The toy car's wheels are hard plastic and would skid on a classroom floor, so they need tyres: 2,000 a year.

Measure from the axle and the wheel's middle plane. The rim is 75.0 across and 10 wide, and its radius falls by 0.05 toward both edges. Round the middle runs a rib, 2.4 wide and 1.0 high. The axle should ride about 40 mm above the floor. Each wheel carries about 2 N, and the motor can put 0.05 N m into it at stall. The tyre mustn't creep on the rim or walk off sideways when the car turns on the spot. Children will pull at it.

Silicone grips smooth floors and stretches on by hand, so the tyre can hold without glue. I mould it 0.5 mm smaller in radius than the rim, 74.0 across inside.

The stretch is 0.5 / 37 = 1.35 %. With a modulus near 2 MPa and 27 mm² of section, the hoop pulls with 0.73 N. It presses on the rim with 2π times that, 4.6 N. At a friction of 0.8 and 37.5 mm radius it holds about 0.14 N m, nearly three times the stall torque.

A groove 2.4 wide and 1.0 deep sits over the rib and stops the tyre from walking off. The outside is moulded 80 across and grows to about 81 on the rim. It has 0.8 bevels at the edges and 60 cross grooves, 1.2 wide and 0.4 deep. At its thinnest, 1.6 mm is left. The tyre is pressed in a mould parted at the middle plane and stripped off the core, which the soft material allows despite the groove.

The part in FreeCAD (millimetres):

```python
"""Tyre. Smaller than its rim, so that it grips with about three times the motor's stall torque."""

import math
import FreeCAD as App
import Part
from FreeCAD import Vector

DRAFT = 1.0
WHEEL_D = 80.0
WHEEL_W = 10.0
RIM_D = 75.0
BEAD_W = 2.4
BEAD_H = 1.0
TREADS = 60
TYRE_EDGE = 0.8
TYRE_GRIP = 0.5


def turned(points):
    """A profile of (radius, z) about the z axis."""
    corners = [Vector(r, 0, z) for r, z in points]
    profile = Part.Face(Part.makePolygon(corners + corners[:1]))
    return profile.revolve(Vector(0, 0, 0), Vector(0, 0, 1), 360)


def lean(height, draft=DRAFT):
    return height * math.tan(math.radians(draft))


half, out, seat = WHEEL_W / 2, WHEEL_D / 2, RIM_D / 2 - TYRE_GRIP
upper = [(seat + BEAD_H, BEAD_W / 2), (seat, BEAD_W / 2), (seat - lean(half, 0.6), half), (out - TYRE_EDGE, half), (out, half - TYRE_EDGE)]
tyre = turned(upper + [(r, -z) for r, z in upper[::-1]])
# the seam of the turned faces lies in a tread groove
tyre.rotate(Vector(0, 0, 0), Vector(0, 0, 1), 180 / TREADS)

groove = Part.makeBox(0.8, 1.2, WHEEL_W, Vector(out - 0.4, -0.6, -half))
grooves = [groove.rotated(Vector(0, 0, 0), Vector(0, 0, 1), (i + 0.5) * 360 / TREADS) for i in range(TREADS)]
result = tyre.cut(grooves)
Part.show(result)
```
